- End stops for three joints of a small robot arm; one part should serve all five places.
- It stands on an ABS plate 6 to 8 mm thick with a 4.5 mm hole. The plate may be recessed by up to 2 mm around it.
- At shoulder and elbow: the moving plate passes 1.25 mm away, is 6 mm thick, and has an arc-shaped track 9 mm wide for the pin. The pin must not come out at the far side.
- At the base: two discs face each other 8 mm apart. Pins on both must strike one another without touching the opposite disc.
- Worst load: about 300 N sideways, with the motor driving into the shoulder stop and the arm's weight helping.
- 1,000 a year, indoors.

The height has to suit two situations. Standing 5.5 mm above its plate, the pin reaches 4.25 mm into the moving plate's track. At the base, two such pins overlap by 3 mm and stay 2.5 mm clear of the opposite disc.

The pin is 8 mm across, which leaves 1 mm of play in the track. With 300 N acting 3.4 mm above the plate and an M4 thread through the middle, it bends at about 22 MPa, easy for 6061 aluminium.

The ABS underneath is the weaker partner. A foot 14 mm across and 1.5 mm thick is therefore let in flush. Below, its edge is chamfered by 0.4 mm, so 1.1 mm of it takes the side load on the wall of its recess, 300 / (14 × 1.1) = 19 MPa, about half of what ABS yields at, and spares the screw.

Pin and foot are turned in one piece. The thread goes right through, so a screw from behind holds it.

The model, in build123d:

```python
"""Stop pin."""

from build123d import *

LEAD_IN = 0.4
SPACER_D = 8
STOP_L = 7
STOP_FOOT = (14, 1.5)
BASE = (Align.CENTER, Align.CENTER, Align.MIN)


def holes(points, d):
    with Locations(*points):
        Cylinder(d / 2, 400, mode=Mode.SUBTRACT)


length = STOP_L
d = SPACER_D
foot = STOP_FOOT
m = 4

with BuildPart() as post:
    Cylinder(d / 2, length, align=BASE)
    Cylinder(foot[0] / 2, foot[1], align=BASE)
    chamfer(post.edges().group_by(Axis.Z)[0] + post.edges().group_by(Axis.Z)[-1], LEAD_IN)
    holes([(0, 0)], m)

result = post.part
```
